- Purpose: carries dental work while it turns under curing lamps.
- Work: up to 100 x 100 mm and 1 kg, sometimes wet with resin. It must not slide off. A loose bright sheet, 0.8 mm thick, lies under it and must stay in place.
- Drive: the plate rests on a washer of 46 mm diameter. One central M3 countersunk screw holds it down, and a 3 mm pin, 6.5 mm off the axis, stands 1.5 mm above the washer. Torque reaches 0.4 N·m if the plate is held.
- Below: the drawer's floor is 6 mm under the washer's top.
- Loading: with the drawer out, the axis stands 64 mm in front of the housing. The plate should then be wholly outside.

The work asks for a 100 mm flat with an edge to hold it. Aluminium 5052-H32 bends without cracking and resists resin and wiping. The plate is laser cut from 2 mm sheet, and four lips are bent up.

The lips stand 104 mm apart inside, so the bends leave the full 100 mm flat. They rise 6 mm above the plate, which keeps in the bright sheet and wide work. The corners stay open, since square work overhangs them, and the gap between two lips there is 27 mm. Smaller work, such as a crown, can slide off through it, so it must stand in a low clear glass dish at least 40 mm across.

A full square over the lips would reach 54 x √2 = 76 mm from the axis, 12 mm back into the housing. The corners are therefore cut by 17 mm. The reach falls to √(54² + 33²) = 63.3 mm, and the plate is outside whichever way it points: with a corner to the rear there is 0.7 mm to spare, with a side to the rear 10 mm. A cut of 13.5 mm would leave a reach of 65 mm and miss by 1 mm. The bright sheet's designer is asked to cut its corners by 17 mm too; at 13.5 mm they would stand 2.5 mm out past the plate's.

At 2 mm the sheet hides both the pin's end and the 6.3 mm countersink, so the bright sheet lies flat.

CAD program (FreeCAD, mm):

```python
"""Turning plate."""

import FreeCAD as App
import Part
from FreeCAD import Vector

PLATE = 2
CLEAR = {3: 3.4, 4: 4.5}  # clearance holes
TABLE = 100
TABLE_CUT = 17  # keeps the corners out of the housing when the drawer is out
LIP_H = 8
COUNTERSINK = 6.3
PIN_D = 3
PIN_OUT = 6.5


def trough(length, width, height, r):
    """A block standing on the XY plane, with its two bottom edges along X rounded."""
    block = Part.makeBox(length, width, height, Vector(-length / 2, -width / 2, 0))
    edges = [
        e
        for e in block.Edges
        if e.CenterOfMass.z < 0.01 and abs(e.CenterOfMass.y) > width / 2 - 0.01
    ]
    return block.makeFillet(r, edges)


def octagon(size, cut, t):
    a, b = size / 2, size / 2 - cut
    corners = [(a, -b), (a, b), (b, a), (-b, a), (-a, b), (-a, -b), (-b, -a), (b, -a)]
    points = [Vector(x, y, 0) for x, y in corners]
    return Part.Face(Part.makePolygon(points + points[:1])).extrude(Vector(0, 0, t))


half, lip = TABLE / 2 + 2 * PLATE, TABLE / 2 - TABLE_CUT
lips = trough(2 * lip, 2 * half, LIP_H, 2 * PLATE).cut(
    trough(2 * lip, 2 * (half - PLATE), LIP_H, PLATE).translated(Vector(0, 0, PLATE))
)
lip_corners = [
    e
    for e in lips.Edges
    if e.CenterOfMass.z > LIP_H - 0.01 and abs(e.CenterOfMass.x) > lip - 0.01
]
lips = lips.makeFillet(3, lip_corners)

plate = (
    octagon(TABLE, TABLE_CUT, PLATE)
    .fuse(lips)
    .fuse(lips.rotated(Vector(0, 0, 0), Vector(0, 0, 1), 90))
    .removeSplitter()
)

sink_r = COUNTERSINK / 2
screw = Part.makeCylinder(CLEAR[3] / 2, PLATE)
sink = Part.makeCone(0, sink_r, sink_r, Vector(0, 0, PLATE - sink_r))  # 90 degrees
pin = Part.makeCylinder((PIN_D + 0.2) / 2, PLATE, Vector(PIN_OUT, 0, 0))
plate = plate.cut(screw.fuse(sink)).cut(pin)

result = plate
Part.show(result)
```
